In a processor cooler, six heat pipes lie on a copper plate. This part closes over them and carries the mounting force to the plate. Heights z are from the plate's lower face; x runs along the pipes.

- Plate: 70 (x) x 56 mm, top at z = 4.5.
- Pipes: 6 mm in diameter, axes at z = 5 and y = ±3.25, ±9.75, ±16.25. All are straight for |x| up to 11; beyond that they bend upwards at 18 mm radius.
- Two steel brackets lie on top at z = 12, covering |y| from 24 to 36. Each is held by two M3 screws at x = ±25, |y| = 30.5, reaching 4.5 mm into this part.
- The brackets press down with 320 N in all.
- The joint to pipes and plate is soldered.
- Yearly need: 30,000.

The section is the same all along x apart from the room for the bends and the screw holes, so an extrusion in aluminium 6063-T6 suits. It is sawn to 70 mm and nickel plated so that solder wets it.

Two rails, 14 mm wide, rest on the plate's edges and take the brackets. Their skirts reach 1.5 mm down the plate's sides with 0.4 mm of play. Between the rails a bridge 22 mm long covers the pipes where all six are straight. Two milled windows, 42 mm wide, leave the bends free.

The bridge's grooves have a radius of 3.15 mm: 0.15 mm round each pipe takes up the extrusion's tolerance and fills with solder. Above the pipes 3.85 mm of metal remains.

The screw holes lie outside the plate, where the rail is 9 mm deep. They are drilled 7.5 mm and tapped 6.5 mm, so the screws cannot bottom.

The model, in OpenSCAD:

```openscad
// Base cap. Here z = 0 lies 3 mm below the plate's lower face, so heights are 3 mm more than in the brief.

$fn = 96;
eps = 0.01;

FACE_Z = 3;  // the plate's lower face
BASE_L = 70;
PLATE_W = 56;
PLATE_T = 4.5;
PLATE_TOP = FACE_Z + PLATE_T;
PIPE_D = 6;
PIPE_N = 6;
PIPE_PITCH = 6.5;
PIPE_SPAN = 64;
PIPE_SHIFT = 3;
PIPE_BEND = 18;
PIPE_Z = 8;
PIPES = [for (i = [0 : PIPE_N - 1]) [PIPE_SHIFT * pow(-1, i), (i - (PIPE_N - 1) / 2) * PIPE_PITCH]];
CAP_W = 70;
CAP_Z = 6;
CAP_TOP = 15;
CAP_EDGE = 1.5;
// room for the extrusion's tolerance
REBATE_W = PLATE_W + 0.8;
CAP_GROOVE_R = PIPE_D / 2 + 0.15;
WINDOW_W = 42;
WINDOW_R = 5.5;
BRIDGE_L = PIPE_SPAN - 2 * (PIPE_BEND + PIPE_SHIFT);
BRIDGE_Z = 9.5;
BOLT_X = 25;
BOLT_Y = 30.5;
BOLT_D = 3;
TAP_DEPTH = 6.5;
DRILL_D = 2.5;
DRILL_DEPTH = 7.5;
BOLTS = [for (sy = [-1, 1], sx = [-1, 1]) [sx * BOLT_X, sy * BOLT_Y]];

module grooves() {
    for (p = PIPES)
        translate([0, p[1], PIPE_Z])
            rotate([0, 90, 0])
                cylinder(r = CAP_GROOVE_R, h = BASE_L + 2 * eps, center = true);
}

// room for the pipes' bends
module windows() {
    for (sx = [-1, 1])
        translate([sx * (BRIDGE_L + BASE_L) / 2, 0, 0])
            linear_extrude(CAP_TOP + eps)
                offset(r = WINDOW_R)
                    offset(delta = -WINDOW_R)
                        square([BASE_L, WINDOW_W], center = true);
}

module blank() {
    rotate([90, 0, 90])
        linear_extrude(BASE_L, center = true)
            hull() {
                translate([-CAP_W / 2, CAP_Z])
                    square([CAP_W, CAP_TOP - CAP_Z - CAP_EDGE]);
                for (sy = [-1, 1])
                    translate([sy * (CAP_W / 2 - CAP_EDGE), CAP_TOP - CAP_EDGE])
                        circle(r = CAP_EDGE);
            }
}

module cap() {
    difference() {
        blank();
        cube([BASE_L + 2 * eps, REBATE_W, 2 * PLATE_TOP], center = true);
        cube([BASE_L + 2 * eps, WINDOW_W, 2 * BRIDGE_Z], center = true);
        grooves();
        windows();
    }
}

module hole(d, depth) {
    translate([0, 0, CAP_TOP - depth])
        cylinder(d = d, h = depth + eps);
}

difference() {
    cap();
    for (p = BOLTS)
        translate(p) {
            hole(BOLT_D, TAP_DEPTH);
            hole(DRILL_D, DRILL_DEPTH);
        }
}
```
